This is the fixed outer tube of a telescopic camera crane's boom. It tilts about a cross axis, the datum, and a smaller boom slides out of its front.

- Sliding boom: 128 × 190 mm, with 3 mm steel strips above and below. Ropes and sheaves need 14 mm on each side. Matching 3 mm strips go inside this tube's roof and floor.
- Fully out, the sliding boom's rear rollers stand 308 mm ahead of the axis, and its load is 1.17 kN acting 3.37 m ahead. Front rollers sit 22 mm beyond this tube's mouth.
- Tilt trunnions: 22 mm pilots in both side walls.
- Winch: axis 1,325 mm behind the datum; a 109 mm drum enters from one side, a 50 mm bearing housing from the other.
- Weight carriage: rail 23 mm wide on the roof, from 1,250 mm behind to 40 mm ahead, M6 screws every 60 mm.
- Also fixed to this tube: a roller collar on the mouth, a cap on the tail, the carriage's belt idler 195 mm behind the axis, trim weights, a tilt-lock plate, stops, limit switches, a cable duct and cable clips.
- Indoor use; 12 a year.

The inside follows from what slides there. Width is 128 + 2 × 14 = 156 mm. Height is 190 mm plus four strips and about 2 mm of running gap at top and bottom: 206 mm.

The tube reaches 625 mm ahead of the axis. That gives the rollers a base of 647 − 308 = 339 mm, and 1.17 kN × 2.72 m / 0.339 m = 9.4 kN on the rear ones. They press on the roof, so roof and floor are 9 mm thick. The side walls are 10 mm, enough for M8 threads. Behind, it runs 1,420 mm, past the winch drum.

Bending at the axis is 1.17 × 3.37 = 3.9 kN m, about 15 MPa, so the section is chosen for stiffness. Outside it measures 176 × 224 mm with bevelled corners.

A 6061-T6 extrusion gives this closed shape over 2,045 mm without a weld. The 117 mm drum opening and a hatch for the rope tensioners are routed; the holes are drilled in a jig.

CAD program (build123d, mm):

```python
"""Outer section. The origin is on the tilt axis, at mid-width: x runs sideways, y up, z forward along the boom. For places on the walls, s is z and v is y."""

import math
from build123d import *

STROKE = 1500  # of each moving section
T13 = 12.7
PITCH = {3: 0.5, 4: 0.7, 5: 0.8, 6: 1, 8: 1.25, 10: 1.5, 12: 1.75, 16: 2, 24: 2}  # M24 is fine
CORE = {3: 2.5, 4: 3.3, 5: 4.2, 6: 5, 8: 6.8, 10: 8.5, 12: 10.2, 16: 14, 24: 22}
CLEAR = {3: 3.6, 4: 4.5, 5: 5.5, 6: 6.6, 8: 9, 10: 11, 12: 13.5, 16: 17.5}  # ISO 273
SINK = {3: 6.5, 4: 8, 5: 9.5, 6: 11, 8: 14.5, 10: 17.5}
OUTER = dict(size=(176, 224, 50), room=(156, 206, 39), rear=-1420, front=625, strip=-1260)  # width, height, bevel
MIDDLE = dict(size=(128, 190, 26), room=(121, 170, 22), rear=-1170, front=785, strip=-1080)
SECTION_R, ROOM_R = 8, 4
STRIP_SCREWS = range(25, 1800, 350)
ROLLER_AT = 22
TRUCK_L = 42
COLLAR_SOCKET = 50
TRUCK_BUTTON_V = 20
SETTING_OUT = 1440
STOP_PAD = (40, 20, 12)
SECTION_STOP_SCREWS = (9, 21, 33)
DUCT_S = -1298
SHEAVE_BACK = 32
WINCH_S = -1325
DRUM_PD = 110
HATCH = (90, 28)
HATCH_AT = (-620, 44)
BELT = dict(pitch=10, w=50, back=1.1, land=0.9, tooth=2.5, root=3.6, tip=2.5)  # AT10
BELT_TEETH = 21
IDLER_S = -195
JACK_AT = (-57, 16)
CARRIAGE_RATIO = BELT_TEETH * BELT["pitch"] / (math.pi * DRUM_PD)
CARRIAGE_TRAVEL = STROKE * CARRIAGE_RATIO
SIDE = OUTER["size"][0] / 2
RAIL_FROM = -1250
RAIL_SCREWS = range(35, 1260, 60)
BLOCK_L = 84
BLOCK_AT = (-280, -20)
DECK_FROM = -325
TOP_WEIGHT_S = -70
STACK_PITCH = 30
STACK_STEPS = 9
STACK_AHEAD = 75
TRIM_AT = (468, -68)


def on(point, way):
    return Plane(point, z_dir=way).location


def spots(points, z=0, way=1):
    return [on((x, y, z), (0, 0, way)) for x, y in points]


def polar(r, degrees):
    return r * math.cos(math.radians(degrees)), r * math.sin(math.radians(degrees))


def circle(pcd, count, start=0):
    return [polar(pcd / 2, start + 360 * k / count) for k in range(count)]


def grid(xs, ys):
    return [(x, y) for x in xs for y in ys]


def both(size, about=0):
    return about - size, about + size


def flanks(half, points):
    """Places on the two faces x = -half and x = +half, at each (y, z)."""
    return [on((way * half, y, z), (way, 0, 0)) for way in (-1, 1) for y, z in points]


TRUNNION_SCREWS = circle(96, 6)
CRADLE_SCREWS, LOCK_PLATE_SCREWS = grid(both(175), (-36, 0, 36)), grid(both(118), (-48, -12, 24))
WINCH_SCREWS, FLANGE_SCREWS, JACK_SCREWS, HATCH_SCREWS = grid((-84, 84), both(48)), grid(both(24), both(48)), grid([0], both(14)), grid(both(53), [0])
DUCT_SCREWS = both(26)
COLLAR_SCREWS = grid(both(54), [-COLLAR_SOCKET / 2])
TAIL_SCREWS = grid(both(SIDE - 5), both(25))
STACK_HOLES = [(TOP_WEIGHT_S + STACK_AHEAD + k * STACK_PITCH, 0) for k in range(-2, STACK_STEPS + 3)]
TONGUE_TO = STACK_HOLES[-1][0] + 25
RAIL_STOPS = (BLOCK_AT[0] - BLOCK_L / 2 - CARRIAGE_TRAVEL, BLOCK_AT[1] + BLOCK_L / 2)
TRIM_BOLTS = grid(both(70), [55])
BUFFER_H = 24
STOP_L = 20
STOP_SCREWS = grid([0], both(24))
STOP_BACK = BUFFER_H + STOP_L / 2
SWITCH_AHEAD = 110
SWITCH_S, SWITCH_Y, SWITCH_SCREWS = (DECK_FROM - CARRIAGE_TRAVEL + SWITCH_AHEAD, TONGUE_TO - SWITCH_AHEAD), -31, grid(both(10), [0])
CLIP_S = (-420, -800, -1150)
CLIP_V = -50
DOWN = (Align.CENTER, Align.CENTER, Align.MAX)
CUT = Mode.SUBTRACT


def outline(*corners):
    """A polygon through corners (x, y) or (x, y, radius)."""
    with BuildSketch() as shape:
        Polygon(*[c[:2] for c in corners], align=None)
        for x, y, radius in (c for c in corners if len(c) > 2):
            fillet(shape.vertices().sort_by_distance((x, y, 0))[0], radius)
    return shape.sketch


def mirrored(*quarter):
    """An outline that is symmetric about both axes, from the corners of its first quarter."""
    half = [*quarter, *((-x, y, *r) for x, y, *r in reversed(quarter))]
    return outline(*half, *((x, -y, *r) for x, y, *r in reversed(half)))


def octagon(size, radius, grow=0):
    w, h, bevel = size[0] / 2 + grow, size[1] / 2 + grow, size[2] + 0.6 * grow
    return mirrored((w, h - bevel, radius), (w - bevel, h, radius))


def pad(w, h, radius, at=(0, 0), z=0):
    with BuildSketch(Plane.XY.offset(z)) as shape:
        with Locations(at):
            RectangleRounded(w, h, radius)
    return shape.sketch


def bore(d, places, depth):
    with Locations(*places):
        Cylinder(d / 2, depth, align=DOWN, mode=CUT)


def blind(d, places, depth):
    """A drilled hole that ends in the drill's point."""
    point = d / 2 / math.tan(math.radians(59))
    bore(d, places, depth)
    with Locations(*[p * Pos(0, 0, -depth) for p in places]):
        Cone(0, d / 2, point, align=DOWN, mode=CUT)


def tap(m, places, depth):
    """A blind thread, with three pitches of core hole under it."""
    blind(CORE[m], places, depth + 3 * PITCH[m])
    bore(m, places, depth)


def clear(m, places, depth, sink=0):
    bore(CLEAR[m], places, depth)
    if sink:
        bore(SINK[m], places, sink)


def countersink(m, places, depth):
    """For an ISO 10642 head."""
    bore(CLEAR[m], places, depth)
    with Locations(*places):
        Cone(m / 2, 1.12 * m, 0.62 * m, align=DOWN, mode=CUT)


PIVOT_HOLE, WINCH_HOLE, DRUM_HOLE = 22, 50, 117  # in the side walls of the outer section


def section_outline(section):
    with BuildSketch(Plane.XY.offset(section["rear"])) as shape:
        add(octagon(section["size"], SECTION_R))
        add(octagon(section["room"], ROOM_R), mode=CUT)
    return shape.sketch


def wall(section, way, points):
    """Places on a side wall, at each (s, v)."""
    return [on((way * section["size"][0] / 2, v, s), (way, 0, 0)) for s, v in points]


def roof(section, way, points):
    """Places on the top or the bottom wall, at each (s, sideways)."""
    return [on((y, way * section["size"][1] / 2, s), (0, way, 0)) for s, y in points]


def walls(section):
    return [(section["size"][k] - section["room"][k]) / 2 for k in (0, 1)]


def strip_places(section):
    return [p for way in (1, -1) for p in roof(section, way, [(section["strip"] + s, 0) for s in STRIP_SCREWS])]


def end_places(section, end, pattern):
    return flanks(section["size"][0] / 2, [(v, section[end] + z) for v, z in pattern])


MIDDLE_STOPS = [(1, MIDDLE["rear"] - TRUCK_L, -51, -1), (1, MIDDLE["rear"] + STROKE, -51, 1)]


def stop_screws(section, hand, s, v, way):
    return wall(section, hand, [(s + way * (STOP_PAD[0] + along), v) for along in SECTION_STOP_SCREWS])


def key_holes(section, child):
    return flanks(section["size"][0] / 2, grid(both(TRUCK_BUTTON_V), [child["rear"] - ROLLER_AT + SETTING_OUT]))


side, top = walls(OUTER)
with BuildPart() as section:
    extrude(section_outline(OUTER), OUTER["front"] - OUTER["rear"])
    countersink(3, strip_places(OUTER), top)
    bore(6, roof(OUTER, 1, [(RAIL_FROM + s, 0) for s in RAIL_SCREWS]), top)
    bore(6, roof(OUTER, 1, [(s + way * STOP_BACK, y) for s, way in zip(RAIL_STOPS, (-1, 1)) for _, y in STOP_SCREWS]), top)
    bore(3, roof(OUTER, 1, [(s + along, SWITCH_Y) for s in SWITCH_S for along, _ in SWITCH_SCREWS]), top)
    bore(PIVOT_HOLE, flanks(SIDE, [(0, 0)]), side)
    bore(WINCH_HOLE, wall(OUTER, 1, [(WINCH_S, 0)]), side)
    bore(DRUM_HOLE, wall(OUTER, -1, [(WINCH_S, 0)]), side)
    extrude(Plane.ZY.offset(SIDE) * pad(*HATCH, 8, HATCH_AT), -side, mode=CUT)
    bore(4, wall(OUTER, -1, [(HATCH_AT[0] + s, HATCH_AT[1]) for s, _ in HATCH_SCREWS]), side)
    clear(8, key_holes(OUTER, MIDDLE), side)
    countersink(4, [p for place in MIDDLE_STOPS for p in stop_screws(OUTER, *place)], side)
    clear(6, roof(OUTER, 1, grid([DUCT_S + T13 / 2], DUCT_SCREWS)), top)
    bore(8, wall(OUTER, 1, TRUNNION_SCREWS + LOCK_PLATE_SCREWS) + wall(OUTER, -1, CRADLE_SCREWS), side)
    bore(8, wall(OUTER, -1, [(WINCH_S + s, v) for s, v in WINCH_SCREWS]), side)
    bore(8, wall(OUTER, 1, [(at + s, v) for at in (WINCH_S, IDLER_S) for s, v in FLANGE_SCREWS]), side)
    bore(6, wall(OUTER, 1, [(IDLER_S + JACK_AT[0], JACK_AT[1] + v) for _, v in JACK_SCREWS]), side)
    bore(8, wall(OUTER, 1, [(TRIM_AT[0] + s, TRIM_AT[1] + v) for s, v in TRIM_BOLTS]), side)
    bore(5, wall(OUTER, -1, grid(CLIP_S, [CLIP_V])), side)
    clear(10, wall(OUTER, -1, [(OUTER["front"] - SHEAVE_BACK, 0)]), side)
    bore(6, end_places(OUTER, "front", COLLAR_SCREWS), side)
    tap(5, spots(TAIL_SCREWS, OUTER["rear"], -1), 12)

result = section.part
```
